- Drives the hollow input shaft of a robot's base reducer from a toothed belt.
- Shaft: 45 mm outside, 36 mm bore. Two flats, 0.8 mm deep and 72° apart, cover its last 10 mm. Datum: the shaft's end; the part may cover the last 14 mm.
- Belt: HTD 5M, 9 mm wide. Its middle runs 13 mm beyond the shaft's end.
- The motor's pulley has 32 teeth and flanges; this one must turn 1.25 times slower.
- A fixed-diameter cable tube, 33 mm outside, passes through the middle and must stay clear.
- Torque 4.6 N m at peak, at up to 3,650 rpm.
- Enclosed and dry; the part is removed only with the reducer.
- 300 a year.

The ratio gives 32 × 1.25 = 40 teeth, with a tip diameter of 62.5 mm. The belt runs beyond the shaft's end, so the pulley is a hub with the toothed rim overhanging it.

The hub is 56 mm across. Its 45.02 mm bore is 14 mm deep and stops on the shaft's end, which sets the belt line without a gauge. Beyond that the bore is 37 mm, which leaves 2 mm round the cable tube.

The rim is 11 mm wide for the 9 mm belt, and its middle lies 13 mm past the shaft's end. It needs no flanges, as the motor's pulley guides the belt.

Two M4 set screws, 72° apart, press on the flats. The 5.5 mm hub wall gives them nearly eight threads. The peak torque is only 4.6 / 0.0217 = 212 N at that radius.

The blank is turned from 6061-T6, which keeps the fast input light. The 40 grooves are then milled.

The part in CadQuery (millimetres):

```python
"""J1 pulley. z = 0 is the hub's open end; the shaft comes in from there and ends at z = 14, and the belt's middle runs at z = 27."""

import math
import cadquery as cq

PITCH, PITCH_LINE, GROOVE_W, GROOVE_DEPTH = 5, 0.57, 3.2, 2.2  # HTD 5M
TEETH_W = 11
TEETH = 40
SHAFT, UNIT_BORE = 45, 36
HUB, HUB_D, SEAT, SCREW = 21.5, 56, 14, 4
SET_SCREW_ANGLES = (0, 72)
EDGE = 0.3


def tip_d(teeth):
    return round(teeth * PITCH / math.pi - 2 * PITCH_LINE, 2)


def groove_centre(teeth):
    return tip_d(teeth) / 2 - GROOVE_DEPTH + GROOVE_W / 2


top = HUB + TEETH_W
hub_r, tip_r = HUB_D / 2, tip_d(TEETH) / 2
seat_r, bore_r = (SHAFT + 0.02) / 2, (UNIT_BORE + 1) / 2

# The half section (radius, z), with its free edges broken
outside = [
    (hub_r - EDGE, 0), (hub_r, EDGE), (hub_r, HUB),
    (tip_r - EDGE, HUB), (tip_r, HUB + EDGE), (tip_r, top - EDGE), (tip_r - EDGE, top),
]
inside = [
    (seat_r + EDGE, 0), (seat_r, EDGE), (seat_r, SEAT),
    (bore_r + EDGE, SEAT), (bore_r, SEAT + EDGE), (bore_r, top - EDGE), (bore_r + EDGE, top),
]
part = cq.Workplane("XZ").polyline(outside + inside[::-1]).close().revolve(360, (0, 0, 0), (0, 1, 0))

tooth_gaps = (
    cq.Workplane("XY", origin=(0, 0, HUB))
    .polarArray(groove_centre(TEETH) + 1, 0, 360, TEETH)
    .slot2D(2 + GROOVE_W, GROOVE_W)
    .extrude(TEETH_W)
)
part = part.cut(tooth_gaps)

set_screw = cq.Workplane("YZ", origin=(SHAFT / 2 - 1, 0, SEAT / 2)).circle(SCREW / 2).extrude(20)
for angle in SET_SCREW_ANGLES:
    part = part.cut(set_screw.rotate((0, 0, 0), (0, 0, 1), angle))

result = part
```
